The lower loading surface of a warehouse robot takes a 600 x 400 mm tote, long side fore and aft, of up to 25 kg.

Datum: the robot's centre, level with the tops of the supporting rails; y to the rear.

- Rails, 30 mm wide, run fore and aft at x ±253, with slots for M4 nuts along their middles. A cross rail lies from y 185 to 215.
- Side panels stand at x ±268; their top edges are 3 mm above the rails.
- A tower wall stands at y −200. A folded rim closes the rear at y 448.
- Straps must pass down at both sides, at various places, and at the rear.
- Totes slide across it all day, so nothing may stand proud.
- Yearly need: 50.

A flat plate of 3 mm 5052-H32 comes level with the panels' edges, so totes slide on from any open side. It is laser-cut to 535 x 647 mm, with 0.5 mm gaps all round.

On the side rails alone, 476 mm apart, 250 N spread over a 600 mm strip would sag it by about 4 mm at about 19 MPa. The cross rail reduces that.

Four slots, 232 x 14 mm, run along the sides at x ±226. They lie just inside the rails, so a strap drops straight through, except where the cross rail covers the first 26 mm of the rear pair. The rear slot is cut open to the edge: the rim behind closes it, and no thin strip of deck is left to bend.

Six countersunk M4 screws go into the rails' slots and lie flush.

The model, in OpenSCAD:

```openscad
// Deck.

$fn = 96;
eps = 0.01;

SIDES = [1, -1];
CLEAR = 4.5;  // M4 clearance hole, ISO 273 medium
SINK_D = 9;  // countersink for ISO 10642 M4
HALF_W = 270;
HALF_L = 480;
TOWER_BACK = -200;
SKIN = 2;
PLATE = 3;
SEAM = 0.5;
INNER_W = HALF_W - SKIN;
INNER_L = HALF_L - SKIN;
STRAP_SLOT_L = 232;
STRAP_SLOT_W = 14;
STRAP_SLOT_X = 226;
STRAP_SLOT_YS = [-25, 305];
DECK_ROW_YS = [-160, 124, 408];
PROFILE = 30;
POST_X = INNER_W - PROFILE / 2;
RAIL_TO = INNER_L - PROFILE;

DECK_NUT = [for (y = DECK_ROW_YS, s = SIDES) [s * POST_X, y]];

module rounded_plan(w, h, r) {
    offset(r = r)
        square([w - 2 * r, h - 2 * r], center = true);
}

module strap_slot() {
    hull()
        for (s = SIDES)
            translate([0, s * (STRAP_SLOT_L - STRAP_SLOT_W) / 2])
                circle(d = STRAP_SLOT_W);
}

module rear_slot() {
    translate([0, RAIL_TO])
        rounded_plan(STRAP_SLOT_L, 2 * STRAP_SLOT_W, STRAP_SLOT_W / 2);
}

// 90 degree countersunk hole, down from z = 0
module countersink_hole() {
    sink = (SINK_D - CLEAR) / 2;
    translate([0, 0, -PLATE - eps])
        cylinder(d = CLEAR, h = PLATE + 2 * eps);
    translate([0, 0, -sink])
        cylinder(r1 = CLEAR / 2, r2 = SINK_D / 2 + eps, h = sink + eps);
}

to = RAIL_TO - SEAM;
from = TOWER_BACK + SEAM;

difference() {
    linear_extrude(PLATE)
        difference() {
            translate([0, (from + to) / 2])
                rounded_plan(2 * (INNER_W - SEAM), to - from, 2);
            for (y = STRAP_SLOT_YS, s = SIDES)
                translate([s * STRAP_SLOT_X, y])
                    strap_slot();
            rear_slot();
        }
    for (p = DECK_NUT)
        translate([p[0], p[1], PLATE])
            countersink_hole();
}
```
